- The glowing blue eye of a toy robot, lit by a lamp behind it.
- Shows through a 19 mm hole in the face. The hole's back edge is the datum; its front rim is 5.1 mm further out.
- Goes in from behind. There it is clamped by a ring-shaped seat, 16.2 to 21.2 mm across, that lies 1 mm behind the datum. A collar on that seat, 16.2 across, reaches 0.8 forward into the lens.
- May stand up to 2 mm proud of the front rim.
- A child's thumb pushes it in with 50 N. It must not crack, nor come out forwards.
- Number needed: 400,000 a year.

A clear part that takes a 50 N thumb without splintering points to polycarbonate. It is tinted blue in the pellet, so there is no coating to scratch off.

The body is 18.8 across for the 19 mm hole. Behind it a flange, 21.2 across and 1 mm thick, fills the space between hole and seat. It overlaps the hole by about 1 all round, so the lens can't come out forwards. Pushed inwards, it rests on the seat: 50 N over about 140 mm² is under 0.4 MPa.

The wall is 1.2 at the side and the crown, which lets the moulding cool evenly and the eye glow evenly. It leaves a bore of 16.4 at the back for the 16.2 collar.

The side rises 3.8, and a dome adds 2.6. The crown thus stands 1.3 proud of the rim, while the dome's edge stays sheltered inside it. The gate is on the flange, where nobody sees its mark.

The part in CadQuery (millimetres):

```python
"""Eye lens."""

import math

import cadquery as cq

EYE_D = 19
LENS_FLANGE_D = 21.2
LENS_WALL = 1.2
LENS_SIDE = 3.8
LENS_RISE = 2.6

r, inner = EYE_D / 2 - 0.1, EYE_D / 2 - 0.1 - LENS_WALL
top = LENS_SIDE + LENS_RISE


def dome_mid(apex, x, z):
    """Middle of the arc that leaves (0, apex) level and ends at (x, z)."""
    rise = apex - z
    radius = (x**2 + rise**2) / (2 * rise)
    angle = math.atan2(rise, x)
    return radius * math.sin(angle), apex - radius * (1 - math.cos(angle))


result = (
    cq.Workplane("XZ")
    .moveTo(0, top - LENS_WALL)
    .threePointArc(dome_mid(top - LENS_WALL, inner - 0.1, LENS_SIDE - 0.6), (inner - 0.1, LENS_SIDE - 0.6))
    .lineTo(inner, -1)
    .lineTo(LENS_FLANGE_D / 2, -1)
    .lineTo(LENS_FLANGE_D / 2, 0)
    .lineTo(r, 0)
    .lineTo(r - 0.1, LENS_SIDE)
    .threePointArc(dome_mid(top, r - 0.1, LENS_SIDE), (0, top))
    .close()
    .revolve(360, (0, 0, 0), (0, 1, 0))
)
```
